At the positive end of a drone's battery, two cells must be joined in parallel and to the main lead. Datum: midway between the cells, on their end faces.

- Cells at x = ±10.9; each contact button is 9 mm across. An insulating ring covers the rest of the end.
- The joints to the buttons may heat the cells for a few milliseconds only.
- A 4.2 mm lead comes up between the cells at (0, 10.9). It is to be soldered on, and no cell may be heated by that.
- Current: 8 A for an hour, 41 A in short peaks, shared by both cells.
- Neighbours: another live strip begins at y = 17.3 and must stay at least 3 mm away. Plastic posts, 5.2 mm thick, stand at (±19, 10.9). The case wall lies at x = ±22.3 and y = -11.
- 40 a year, in a closed pack.

Spot-welding keeps the heat short enough for the cells, and the lead is soldered on before it. It asks for thin metal with enough resistance to heat at the weld, so I cut the strip from 0.2 mm nickel silver by laser and leave it bare. It is 31.8 x 15 mm and runs 5 mm past each cell's centre, which covers the whole 9 mm button.

At the peak each cell sends 20.5 A through 15 x 0.2 = 3 mm², or 6.8 A/mm². In a hover it is 1.3.

The lead needs its own place off the cells. A tab 12 mm wide leaves the strip's edge and ends in a 6 mm round tongue centred at (0, 10.9), right over the lead. Here both cells' currents meet: 41 A over 12 x 0.2 mm² is 17 A/mm². The 6 mm tongue beyond has half that section, but it lies under the lead's solder. The tongue ends at y = 13.9, which leaves 3.4 mm to the next live strip. All outer corners of the strip are rounded, so none can pierce an insulating ring.

The part in FreeCAD (millimetres):

```python
"""Plus strip. Joins two cells in parallel at the front; its lead is soldered to the tongue before it is welded on"""

import FreeCAD as App
import Part
from FreeCAD import Vector

CELL_PITCH = 21.8
STRIP_T = 0.2
STRIP_W = 15
STRIP_TAB = (12, 10)
WELD_LAND = 5
CUSP = CELL_PITCH / 2  # the leads run in the gaps between four cells
TONGUE_W = 6  # of the plus strip


def slab(w, h, z0, z1, at=(0, 0), r=0):
    """Rectangular pad from z0 to z1."""
    x, y = at
    box = Part.makeBox(w, h, z1 - z0, Vector(x - w / 2, y - h / 2, z0))
    if not r:
        return box
    upright = [e for e in box.Edges if e.BoundBox.ZLength > (z1 - z0) / 2]
    return box.makeFillet(r, upright)


strip = slab(CELL_PITCH + 2 * WELD_LAND, STRIP_W, 0, STRIP_T, r=2)
tab = slab(*STRIP_TAB, 0, STRIP_T, (0, STRIP_TAB[1] / 2), 1)

# tongue with a round end
r = TONGUE_W / 2
sides = Part.makePolygon([Vector(-r, CUSP, 0), Vector(-r, 0, 0), Vector(r, 0, 0), Vector(r, CUSP, 0)])
end = Part.Arc(Vector(r, CUSP, 0), Vector(0, CUSP + r, 0), Vector(-r, CUSP, 0)).toShape()
tongue = Part.Face(Part.Wire(sides.Edges + [end])).extrude(Vector(0, 0, STRIP_T))

result = strip.multiFuse([tab, tongue]).removeSplitter()
Part.show(result)
```
